In a miniature oil damper, a loose valve ring floats on the front boss of an acetal piston. It needs a keeper, which also serves as the seat of the return spring.

- The boss is 2.4 mm in diameter and ends in a spigot 1.8 mm in diameter and 0.8 mm long. The keeper goes on the spigot and must never come off.
- The valve ring has a 2.6 mm hole and a 4.9 mm outside diameter.
- The spring is 4.8 mm outside and 4.1 mm inside, and presses the keeper towards the piston with up to 3.8 N.
- The bore around it narrows to 5.36 mm, and oil must pass freely.
- It works in silicone oil at room temperature.
- 2,000,000 a year.

Welding is the safe way to hold so small a ring for good, and it calls for the piston's own material. The ring is therefore injection moulded in acetal.

It is 4.8 mm in diameter, so the whole end of the spring rests on it, and at the narrowest point 0.28 mm a side is left for oil. It overlaps the valve ring's hole by 1.1 mm all round. At 0.8 mm thick it ends flush with the spigot.

The hole is 1.6 mm, 0.1 mm a side smaller than the spigot. That overlap melts as the ring is pressed on and makes a shear joint. A 0.2 mm chamfer on the piston side centres it first. The boss's shoulder takes the spring's push. Even if the joint, about 0.6 mm long, took all of it, it would see only 3.8 N / (π × 1.8 × 0.6 mm²) = 1.1 MPa.

The part in CadQuery (millimetres):

```python
"""Piston ring."""

import cadquery as cq

SPIGOT_D = 1.8
RING_D = 4.8
RING_T = 0.8
WELD_GRIP = 0.2  # overlap with the spigot, on the diameter, for the shear joint

a, b = (SPIGOT_D - WELD_GRIP) / 2, RING_D / 2

result = (
    cq.Workplane("XZ")
    .polyline([(a, 0), (b, 0), (b, RING_T), (a + WELD_GRIP, RING_T), (a, RING_T - WELD_GRIP)])
    .close()
    .revolve(360, (0, 0, 0), (0, 1, 0))
)
```
